We need an insulating film round each wound coil former in a servo stator, against the yoke and the neighbouring coils. Sizes are from the motor's axis.

The former's outer face is at 40.2 mm, 20.5 mm wide and 80 mm long, and the yoke's flat is at 40.5 mm. Its sides run in to 26.7 mm, parallel to planes 15° either side of the tooth and 0.25 mm short of them. The next coil and its film lie beyond each plane. A tooth 7.5 mm wide, in a stack 64 mm long, enters through an opening of 8.2 by 65.1 mm in the former.

The drive runs at 200 V; keep at least 5 mm of creepage round the ends of the stack. The winding may reach 145 °C. The film must slide on along the former. 120,000 a year.

One film 0.2 mm thick fits every gap: 0.3 mm behind the former and 0.25 mm at each side. Two films meet between neighbouring coils, so phases are always two layers apart.

The blank is cut from PET on a steel-rule die and creased hot into a trough. Its back lies behind the former, and the two sides fold in at 15° over the coil as far as radius 26.7 mm. A window in the back matches the former's opening, so the tooth passes without catching an edge.

At 76 mm it stands 6 mm past the stack at each end, which gives the creepage and still stays inside the 80 mm former.

The weak point is heat. PET film is normally kept to about 130 °C, so its life at 145 °C has to be proved in a heat run before this is released.

The model, in build123d:

```python
"""Slot liner."""

from functools import cache
from math import cos, radians, sin, tan
from build123d import *

DRAFT = 1.5
TEETH = 12
SHEET = 0.5
SHEETS = 128
STACK = SHEET * SHEETS
TOOTH_W = 7.5
SHOE_BACK = 26.7
YOKE_IN = 40.5
BOBBIN_PLAY = 0.2
BOBBIN_END_PLAY = 0.4
BOBBIN_DRAFT = 0.6
LINER_T, LINER_L, LINER_PLAY = 0.2, 76, 0.1


def polar(r, angle):
    return r * cos(radians(angle)), r * sin(radians(angle))


def lean(height, angle=DRAFT):
    return height * tan(radians(angle))


def mirrored(points):
    return [(u, -v) for u, v in points] + points[::-1]


BOBBIN_IN, BOBBIN_OUT = SHOE_BACK, YOKE_IN - LINER_T - LINER_PLAY
PASSAGE_W, PASSAGE_L = TOOTH_W + 2 * BOBBIN_PLAY, STACK + 2 * BOBBIN_END_PLAY
PASSAGE_FLARE = 2 * lean(BOBBIN_OUT - BOBBIN_IN, BOBBIN_DRAFT)
SLOT_ANGLE = 180 / TEETH
SLOT_GAP = (LINER_T + LINER_PLAY / 2) / cos(radians(SLOT_ANGLE))


def slot_width(u):
    """How wide a bobbin or coil may be, inside its liner, at that distance from the axis."""
    return 2 * (lean(u, SLOT_ANGLE) - SLOT_GAP)


def liner_window():
    with BuildSketch() as window:
        RectangleRounded(PASSAGE_W + PASSAGE_FLARE, PASSAGE_L + PASSAGE_FLARE, 0.5)
    return window.sketch


@cache
def make_slot_liner():
    """Lies behind the outer cheek and folds over both sides of the coil: one layer lies toward the yoke, with 6 of creepage round it, and two between phases."""
    tip, half = BOBBIN_IN, slot_width(BOBBIN_IN) / 2
    across, back = polar(LINER_T, 90 + SLOT_ANGLE), BOBBIN_OUT + LINER_T
    inside = [(tip, half), (BOBBIN_OUT, slot_width(BOBBIN_OUT) / 2)]
    outside = [(tip + across[0], half + across[1]), (back, slot_width(back) / 2 + LINER_T / cos(radians(SLOT_ANGLE)))]
    with BuildPart() as liner:
        with BuildSketch() as fold:
            Polygon(*mirrored(outside), *mirrored(inside)[::-1], align=None)
            fillet(fold.vertices().group_by(Axis.X)[-2], LINER_T)
            fillet(fold.vertices().group_by(Axis.X)[-1], 2 * LINER_T)
        extrude(amount=LINER_L / 2, both=True)
        extrude(Plane.YZ * liner_window(), YOKE_IN, mode=Mode.SUBTRACT)
    return liner.part


result = make_slot_liner()
```
